This pin connects a hydraulic cylinder that tilts a loader's bucket, once at the arm and once at the bucket, which makes 80 a year. The cylinder's eye is 40 mm wide with a 25 mm bronze bush, and swings between two lugs, each 15 mm thick with a 25 mm reamed hole and its inner face 20.5 mm from the eye's middle; a locking plate, 8 mm thick with a 16.3 mm hole, lies on the outer face of one lug and must keep the pin from turning or walking out. The cylinder pushes with up to 51 kN, the joint is greased but dirty, and the pin has to come out on site.

Bending decides the steel. Half of 51 kN acts in each lug, 18 mm outside the middle of its half of the eye's load, which is 458 N m on a 24.9 mm pin, or about 300 MPa. Plain structural steel would have next to no reserve, and its soft surface would wear against the bush, so I take 42CrMo4, turned, hardened and ground. Shear is only 52 MPa.

The diameter is 0.1 mm under the holes, so that the pin slides in by hand. The body is 75 mm long for 71 mm over the lugs, and the 4 mm that stand out give a drift something to hit. That end tapers by 1.5 mm a side over 3 mm, to find the eye and the second lug.

At the other end a 16 mm spigot passes through the locking plate and stands 5 mm beyond it, where the plate is welded on. The shoulder below it seats the plate square. Hardened 42CrMo4 cracks beside a cold weld, and a cracked weld would let the pin walk out. So only the body is induction hardened, not the spigot, and the spigot's end is heated to about 250 °C before the plate is welded on, and then cools slowly.

The model, in OpenSCAD:

```openscad
// Tilt pin. Its shoulder, level with the lug's outer face, is at z = 0, with the spigot above; the eye's middle is at z = -35.5.

$fn = 96;

TILT_LUG_T = 15;
PIN_PLAY = 0.1;
PIN_SPIGOT = 16;
FLAG_T = 8;
TILT_PIN = 25;
TILT_EYE = 40;

TILT_LUG_OUT = TILT_EYE / 2 + 0.5 + TILT_LUG_T;
diameter = TILT_PIN;
length = 2 * TILT_LUG_OUT + 4;

r = (diameter - PIN_PLAY) / 2;

rotate_extrude()
    polygon([
        [0, -length],
        [r - 1.5, -length],
        [r, 3 - length],
        [r, 0],
        [PIN_SPIGOT / 2, 0],
        [PIN_SPIGOT / 2, FLAG_T + 4],
        [PIN_SPIGOT / 2 - 1, FLAG_T + 5],
        [0, FLAG_T + 5]
    ]);
```
